When a robot motor loses power, springs press a friction disc with 315 N against this fixed part, which takes half of the 4.7 N·m holding torque. The disc is 61 mm across; a hub of 34 mm turns inside. Three M3 screws on a 69 mm circle, at 30°, 150° and 270° round the shaft, counted anticlockwise as seen from the disc, clamp this part on 6 mm spacers. On the same circle, at 90°, 210° and 330°, three M4 cap screws with 7 mm heads must pass it during assembly, and at 165° a connector 6 mm wide comes through, which reaches from 33.5 to 38.5 mm from the shaft's axis. The brake fits a room of 82 mm diameter. Loose leads run 4 mm behind the face that is turned away from the disc. The need is 2,000 a year.

The disc needs a flat, dry steel face, so the blank is laser cut from S235 and ground on both sides to 2.8 mm. A stamping tool isn't needed for 2,000 a year.

The outside is 78 mm, which leaves 2 mm all round in the room. The bore is 36 mm and clears the hub by 1 mm. Between bore and disc rim about 1,900 mm² stay in contact, so the pressure is 315 / 1,900 = 0.17 MPa.

Three notches of 8.5 mm let the M4 heads through, and one of 7 mm takes the connector. The M3 holes are countersunk, so no head stands out toward the leads; 1.1 mm of metal remains below the cone. Each M3 screw point carries only 2.35 N·m / 34.5 mm / 3 = 23 N sideways.

The model, in CadQuery:

```python
"""Brake plate."""

import math
import cadquery as cq

CLEAR = {3: 3.4, 4: 4.5, 5: 5.5}
BRAKE_D = 78
BRAKE_RING_R = 34.5
BRAKE_PLATE_T = 2.8
BRAKE_PLATE_BORE = 36
SPACER_FROM = 30
PLATE_SCREW = 3
PLATE_SCREW_HEAD = 6.72
MOUNT_FROM = 90
MOUNT_NOTCH = 8.5
BRAKE_LEAD_AT = 165
BRAKE_LEAD_W = 6


def polar(radius, angle):
    return radius * math.cos(math.radians(angle)), radius * math.sin(math.radians(angle))


def circle_of(radius, count, first=0):
    return [polar(radius, first + k * 360 / count) for k in range(count)]


SPACERS = circle_of(BRAKE_RING_R, 3, SPACER_FROM)


def brake_ring(bore, thickness):
    """A flat ring with round-bottomed notches (angle, width) in its rim, on the circle of the screws."""
    ring = cq.Workplane("XY").circle(BRAKE_D / 2).circle(bore / 2).extrude(thickness)
    for angle, width in BRAKE_NOTCHES:
        notch = (
            cq.Workplane("XY")
            .pushPoints([polar(BRAKE_RING_R + 5, angle)])
            .slot2D(10 + width, width, angle)
            .extrude(thickness)
        )
        ring = ring.cut(notch)
    return ring


BRAKE_NOTCHES = [(BRAKE_LEAD_AT, BRAKE_LEAD_W + 1), *[(MOUNT_FROM + 120 * k, MOUNT_NOTCH) for k in range(3)]]

# the screws are countersunk from below, where the workplane's y points the other way
plate = (
    brake_ring(BRAKE_PLATE_BORE, BRAKE_PLATE_T)
    .faces("<Z")
    .workplane(origin=(0, 0, 0))
    .pushPoints([(x, -y) for x, y in SPACERS])
    .cskHole(CLEAR[PLATE_SCREW], PLATE_SCREW_HEAD, 90)
)

result = plate
```
